- Top of a robot's pedestal: the robot's foot is bolted to it. 1,500 a year.
- Datum: robot axis. The foot's underside is 200 mm above the floor.
- The foot bears only at its four corners, each from 222 to 415 mm out in both x and y, and within 502 mm of the axis. Between them it is relieved by 10 mm, but the screw heads of a cable tray hang there, down to 4.25 mm above the level of the corners' underside.
- Eight M24 × 65 bolts on a 920 mm circle, 8° to either side of each diagonal. They pass 28 mm of foot and a 4 mm washer.
- Two 20 mm locating pins on the same circle, at 135° and 315°.
- Below stand four upright steel plates, 12 mm thick, forming a square 816 mm over the outside. Their height can be matched to the deck.
- Loads: about 26 kN m overturning, and once, in a crash, 64 kN m about the robot axis.
- The robot is moved by forklift, so mass counts. Indoors.

The foot must sit flat on four corners after the pedestal has been welded. I cut the deck from 35 mm S235 plate by plasma and weld it to the uprights. Only then are four 300 mm round pads faced to 32 mm and the bolt and pin holes made, so weld distortion is machined away. Each pad covers a whole foot corner. Between the pads the plate keeps its 35 mm and stands 3 mm above them, 1.25 mm below the tray's screw heads; nowhere there may it stand more than 4 mm above the pads.

The bolts reach 65 − 28 − 4 = 33 mm into the deck, so M24 threads through the full 32 mm use their length and need no nuts below. In a crash each bolt place carries 64 / (8 × 0.46) = 17 kN sideways. The pin holes are reamed through.

At 852 × 836 mm the plate stands 18 and 10 mm outside the uprights, which leaves a ledge for the outer welds. The foot's corners begin 314 mm from the axis, so a 620 mm hole costs no support and saves 83 kg.

The part in FreeCAD (millimetres):

```python
"""Pedestal deck. The origin is on the robot axis at the deck's underside, 168 mm above the floor; z is up, and the foot stands at z = 32."""

import math
import FreeCAD as App
import Part
from FreeCAD import Vector

STOCK = 3  # milled off the plate at the pads
CENTRE = ((0, 0),)


def polar(r, degrees):
    return r * math.cos(math.radians(degrees)), r * math.sin(math.radians(degrees))


def ring(r, count, first=0):
    return tuple(polar(r, first + k * 360 / count) for k in range(count))


def corners(x, y):
    return (x, y), (-x, y), (-x, -y), (x, -y)


DECK_T = 35
DECK, DECK_HOLE = (852, 836), 620
FOOT_BOLTS = tuple(polar(460, corner + step) for corner in (45, 135, 225, 315) for step in (-8, 8))
FOOT_PINS, FOOT_DOWEL = ring(460, 2, 135), (20, 50)  # one round and one diamond pin
DECK_FACE = DECK_T - STOCK  # four pads under the foot, faced in one clamping after welding
FOOT_PADS = corners(318, 318)


def drum(d, z0, z1, at=CENTRE):
    """Upright cylinders from z0 to z1."""
    return [Part.makeCylinder(d / 2, z1 - z0, Vector(x, y, z0)) for x, y in at]


def deck_blank():
    length, width = DECK
    plate = Part.makeBox(length, width, DECK_T, Vector(-length / 2, -width / 2, 0))
    plate = plate.makeFillet(6, [e for e in plate.Edges if e.BoundBox.ZLength > DECK_T / 2])
    return plate.cut(drum(DECK_HOLE, -1, DECK_T + 1))


blank = deck_blank()
pads = drum(300, DECK_FACE, DECK_T + 1, FOOT_PADS)
holes = drum(24, -1, DECK_FACE + 1, FOOT_BOLTS) + drum(FOOT_DOWEL[0], -1, DECK_FACE + 1, FOOT_PINS)

result = blank.cut(pads).cut(holes).removeSplitter()
Part.show(result)
```
